- Job: hold the motor of a robot's forearm-roll drive and let its belt be tensioned. The same plate closes the open side of the belt's cast lid.
- Datum: the roll axis; u is up, v is toward the motor.
- Arm casting: flat face with M5 threads at (±48.9, −22.8) and (0, −54).
- Motor: 1.65 kg, 50 mm pilot, four M5 screws on a 70 mm circle, nominally at (0, 108). It needs ±1 mm of travel along v.
- A pulley of 84.8 mm diameter on the roll axis is already in place when the plate goes on.
- Lid: its edge follows a 66 mm radius round the axis and 20 mm corners centred at (±22, 142). Six M4 screws at (±57.1, 10.1), (±24.5, −52.6) and (±27, 150).
- 1.27 N m rated motor torque.
- 200 a year.

Moving the whole plate with its motor, before the lid goes on, tensions the belt without a separate idler. The three fixing holes are therefore slots, 6 mm wide with 1 mm of travel each way toward the motor.

The pulley sets the large opening. At 88 mm it passes the 84.8 mm pulley with 1.6 mm all round, so 0.6 mm remains at either end of the travel.

The motor hangs well outside the three fixings, so I use 8 mm S235. That thickness also gives the M5 motor screws ten turns of thread and takes the lid's M4 screws directly.

The outline follows the lid's edge, so the two close flush. All of it is flat work: laser-cut, tapped, tumbled and powder-coated. For the coating the threads are plugged, and the faces under the arm, the motor and the fixing screws' heads are masked: paint would clog the threads, and under the screws it would creep and let the belt slacken. The motor's pilot hole has 0.4 mm of play on diameter.

The part in FreeCAD (millimetres):

```python
"""Belt plate. The roll axis stands at (150, 0): x is the brief's u plus 150, y is its v. The face on the arm casting is z = 0."""

import math
import FreeCAD as App
import Part
from FreeCAD import Vector


def ring_of(count, pcd, start=0.0, at=(0, 0)):
    """Places on a bolt circle."""
    return [polar(pcd / 2, start + 360 * k / count, at) for k in range(count)]


def polar(r, angle, at=(0, 0)):
    return at[0] + r * math.cos(math.radians(angle)), at[1] + r * math.sin(math.radians(angle))


J4_UP = 150
SERVO = {
    60: dict(pilot=50, pcd=70),
}
J4 = (J4_UP, 0)
J4_MOTOR = (J4_UP, 108)
BELT_PLATE_T = 8
BELT_CASE = [(*J4, 66), (J4_UP + 22, 142, 20), (J4_UP - 22, 142, 20)]
BELT_PLATE_SCREWS = [polar(54, a, J4) for a in (-25, 205, 270)]
BELT_LID_SCREWS = [polar(58, a, J4) for a in (10, 170, 245, 295)] + [(J4_UP + k * 27, 150) for k in (-1, 1)]


def normal(p, q):
    """The angle of the outward normal of the straight from circle p to circle q."""
    return math.atan2(q[1] - p[1], q[0] - p[0]) - math.acos((p[2] - q[2]) / math.dist(p[:2], q[:2]))


def runs(circles):
    """An outline drawn anticlockwise round circles (a, b, r): for each, where it arrives, passes and leaves."""
    normals = [normal(p, q) for p, q in zip(circles, circles[1:] + circles[:1])]
    out = []
    for k, (a, b, r) in enumerate(circles):
        turn = (normals[k] - normals[k - 1]) % math.tau
        angles = [normals[k - 1] + turn * f for f in (0, 0.5, 1)]
        out.append([Vector(a + r * math.cos(n), b + r * math.sin(n), 0) for n in angles])
    return out


def outline(circles):
    """The face inside that outline."""
    if len(circles) == 1:
        a, b, r = circles[0]
        return Part.Face(Part.Wire([Part.Circle(Vector(a, b, 0), Vector(0, 0, 1), r).toShape()]))
    path, edges = runs(circles), []
    for (start, middle, end), after in zip(path, path[1:] + path[:1]):
        edges.append(Part.Arc(start, middle, end).toShape())
        edges.append(Part.LineSegment(end, after[0]).toShape())
    return Part.Face(Part.Wire(edges))


def slot(at, d, along, travel):
    return [(*polar(k * travel, along, at), d / 2) for k in (-1, 1)]


def circles(places, d):
    return [[(*p, d / 2)] for p in places]


def plate(edge, t, *openings):
    up = Vector(0, 0, t)
    return outline(edge).extrude(up).cut([outline(opening).extrude(up) for opening in openings])


BELT_PLATE_OPENINGS = [[(*J4, 44)], [(*J4_MOTOR, SERVO[60]["pilot"] / 2 + 0.2)], *(slot(p, 6, 90, 1) for p in BELT_PLATE_SCREWS)]

result = plate(BELT_CASE, BELT_PLATE_T, *BELT_PLATE_OPENINGS, *circles(ring_of(4, SERVO[60]["pcd"], 45, J4_MOTOR), 5), *circles(BELT_LID_SCREWS, 4))
Part.show(result)
```
